A rotary hydraulic actuator hangs in the robot's cleaning head and swings a scraper lever over the tank floor. I need the piece that it hangs from. Datum: the actuator's axis and its top face. The actuator is a 100 mm drum of 6.6 kg with eight M8 threads, 15 deep, on an 86 circle, the first at 22.5 degrees from the crosswise line.

Two upright cheeks of 4.76 plate stand either side, inner faces 110.5 apart. At this height they reach from 80 ahead of the axis to 67 behind. Each has a 6.6 hole 39 ahead and 6.35 above the drum's face, for an M6 screw into your part. The actuator gives 190 N m. If the lever jams on a weld, that becomes about 1 kN sideways, 207 below the drum's face. Twelve a year; sludge and jetting water.

The jam sets the thickness. 1 kN at 207 mm below tilts the drum with 207 N m, and the plate passes half of that to each cheek. Across its central hole 72 mm of width is left. At 12.7 mm thick that gives about 54 MPa, without counting the drum's own stiffness.

So it is a flat plate of 304, laser-cut, 110.5 wide to fit between the cheeks and 112 long. It is welded to both of them. That length covers the drum with 6 mm to spare at front and rear and stays within the cheeks.

Eight 9 mm holes match the actuator's threads. A 25 mm screw passes through the plate with 12.3 mm left for the 15 mm thread. The 190 N m loads each screw with only 550 N. In each side edge, at mid-thickness and 39 ahead of the axis, is an M6 thread 12 deep for the cheek's screw. The thickness of 12.7 puts that thread at the 6.35 that the cheeks ask for. The central hole is 40 mm.

The part in FreeCAD (millimetres):

```python
"""Sweep mount."""

import math
import FreeCAD as App
import Part
from FreeCAD import Vector

T5 = 4.76
T13 = 12.7
G18, G14, G38, G12, G1 = 9.7, 13.2, 16.7, 21, 33.2
PITCH = {6: 1, 8: 1.25, 10: 1.5, 12: 1.75, G18: 0.907, G14: 1.337, G38: 1.337, G12: 1.814, G1: 2.309}
CLEAR = {6: 6.6, 8: 9, 10: 11, 12: 13.5}
CASE_BOLT_R = 43
CHEEK_X = 60
CHEEK_IN = CHEEK_X - T5
BAR_AHEAD = 39


def polar(r, degrees):
    return r * math.cos(math.radians(degrees)), r * math.sin(math.radians(degrees))


def circle_of(r, count, start=0):
    return [polar(r, start + 360 * k / count) for k in range(count)]


def holes(d, *points):
    """Round holes through the plate."""
    return [Part.makeCylinder(d / 2, T13 + 2, Vector(x, y, -1)) for x, y in points]


def tapped_hole(d, depth, mouth, way):
    """A blind tapped hole, drilled from mouth along way."""
    core, drilled = d - PITCH[d], depth + 3 * PITCH[d]
    thread = Part.makeCylinder(d / 2, depth, mouth, way)
    drill = Part.makeCylinder(core / 2, drilled - depth, mouth + way * depth, way)
    tip = Part.makeCone(core / 2, 0, 0.3 * core, mouth + way * drilled, way)
    return thread.fuse(drill).fuse(tip).removeSplitter()


CASE_BOLTS = circle_of(CASE_BOLT_R, 8, 22.5)

part = Part.makeBox(2 * CHEEK_IN, 112, T13, Vector(-CHEEK_IN, -56, 0))
part = part.cut(holes(40, (0, 0)) + holes(CLEAR[8], *CASE_BOLTS))
for s in (1, -1):
    part = part.cut(tapped_hole(6, 12, Vector(s * CHEEK_IN, -BAR_AHEAD, T13 / 2), Vector(-s, 0, 0)))

result = part.removeSplitter()
Part.show(result)
```
